A robot figure's fixed arm is a blue ABS paddle with a white outer skin, and this is the skin. With the shoulder's centre on the side panel's face as datum, the paddle's outline there has a 77.9 mm radius round the shoulder and 58.9 mm round a point 222 mm below, joined by straight flanks with 4 degrees of draft. Its crowned face, of 257.9 mm radius across, rises 40.4 mm and falls away toward both ends, on 347.9 mm radii that begin 18 mm and 198 mm below the shoulder's centre. The edge between face and flanks is rounded to 6.9 mm. Blue should stay visible at the tip and along the panel, with a crisp colour edge. Visitors knock it with up to 100 N at the shoulder. 600 a year.

A separate white skin gives the crisp edge that masking on a curved arm would make slow. It follows the paddle with a 0.1 mm bond line, so the paddle backs it up under a knock and a 2 mm wall is enough.

It is vacuum formed from 2.5 mm ABS, the paddle's own material, which makes bonding simple. The flanks keep the 4 degrees of draft, so the skin leaves its tool and slides over the arm. They stop 18.5 mm above the panel and leave a blue band there. The lower end is routed to a 100 mm arc that reaches 212 mm below the shoulder's centre; the tip shows beneath it.

The shape is symmetrical from front to back, so one tool serves both arms.

CAD program (CadQuery, mm):

```python
"""Arm cover, drawn in its place on the robot: y points out from the side panel and z up, and the shoulder's centre on the panel's face is at (0, 157.5, 638)."""

import math
import cadquery as cq

OVER_ARMS = 400
SKIRT = 8  # the paddle's shape is drawn from this far behind the panel's face, then trimmed
SIDE_Y = 157.5
FIELD_Y = SIDE_Y
COVER_T = 2
COVER_RIM_Y = 176
ARM_DRAFT = 4
SHOULDER_Z, SHOULDER_R, TIP_Z, TIP_R = 638, 80, 416, 61
ARM_CROWN, ARM_END_R, ARM_END_TURN, ARM_EDGE, ARM_STRAIGHT = 260, 350, 25, 9, (440, 620)
CUFF_Z, CUFF_R = 426, 100  # the cover's lower edge
FAR = 1200


def tan(degrees):
    return math.tan(math.radians(degrees))


def on_side(y):
    """A workplane along the robot whose coordinates are x and z; its normal is -y."""
    return cq.Workplane("XZ", origin=(0, y, 0))


def crown_section(z, depth):
    """The crowned face's section across the arm, at height z."""
    centre_y = OVER_ARMS / 2 - ARM_CROWN
    radius = ARM_CROWN - depth
    half_width = 1.5 * SHOULDER_R
    back_y = FIELD_Y - 5 * SKIRT
    edge_y = centre_y + math.sqrt(radius**2 - half_width**2)
    return (
        cq.Workplane("XY", origin=(0, 0, z))
        .moveTo(-half_width, back_y)
        .lineTo(half_width, back_y)
        .lineTo(half_width, edge_y)
        .threePointArc((0, centre_y + radius), (-half_width, edge_y))
        .close()
    )


def paddle_outline(y, depth):
    """The paddle's drafted outline at distance y: two arcs and their common tangents."""
    grow = (FIELD_Y - y) * tan(ARM_DRAFT) - depth
    shoulder_r, tip_r = SHOULDER_R + grow, TIP_R + grow
    lean = math.asin((SHOULDER_R - TIP_R) / (SHOULDER_Z - TIP_Z))
    c, s = math.cos(lean), math.sin(lean)
    return (
        on_side(y)
        .moveTo(shoulder_r * c, SHOULDER_Z - shoulder_r * s)
        .threePointArc((0, SHOULDER_Z + shoulder_r), (-shoulder_r * c, SHOULDER_Z - shoulder_r * s))
        .lineTo(-tip_r * c, TIP_Z - tip_r * s)
        .threePointArc((0, TIP_Z - tip_r), (tip_r * c, TIP_Z - tip_r * s))
        .close()
        .val()
    )


def arm_shape(depth):
    """A tapering paddle with a crowned face that falls away toward shoulder and tip."""
    top, (z0, z1) = OVER_ARMS / 2, ARM_STRAIGHT
    axis_y = top - ARM_END_R
    crown = (
        crown_section(z0, depth)
        .extrude(z1 - z0)
        .union(crown_section(z1, depth).revolve(ARM_END_TURN, (0, axis_y), (1, axis_y)))
        .union(crown_section(z0, depth).revolve(ARM_END_TURN, (0, axis_y), (-1, axis_y)))
    )
    paddle = cq.Solid.makeLoft(
        [paddle_outline(FIELD_Y - SKIRT, depth), paddle_outline(top + SKIRT, depth)], True
    )
    return (
        cq.Workplane(obj=paddle)
        .intersect(crown)
        .faces()
        .filter(lambda f: 0 < f.normalAt().y < 0.2)
        .edges()
        .filter(lambda e: e.BoundingBox().ymin > COVER_RIM_Y)
        .fillet(ARM_EDGE - depth)
    )


behind_rim = on_side(COVER_RIM_Y).rect(2 * FAR, 2 * FAR).extrude(OVER_ARMS)
below_cuff = (
    on_side(OVER_ARMS)
    .center(0, CUFF_Z + CUFF_R / 2 - FAR / 2)
    .rect(FAR, FAR)
    .extrude(OVER_ARMS)
    .cut(on_side(OVER_ARMS).center(0, CUFF_Z + CUFF_R).circle(CUFF_R).extrude(OVER_ARMS))
)

cover = arm_shape(0).cut(arm_shape(COVER_T)).cut(behind_rim).cut(below_cuff)

result = cover
```
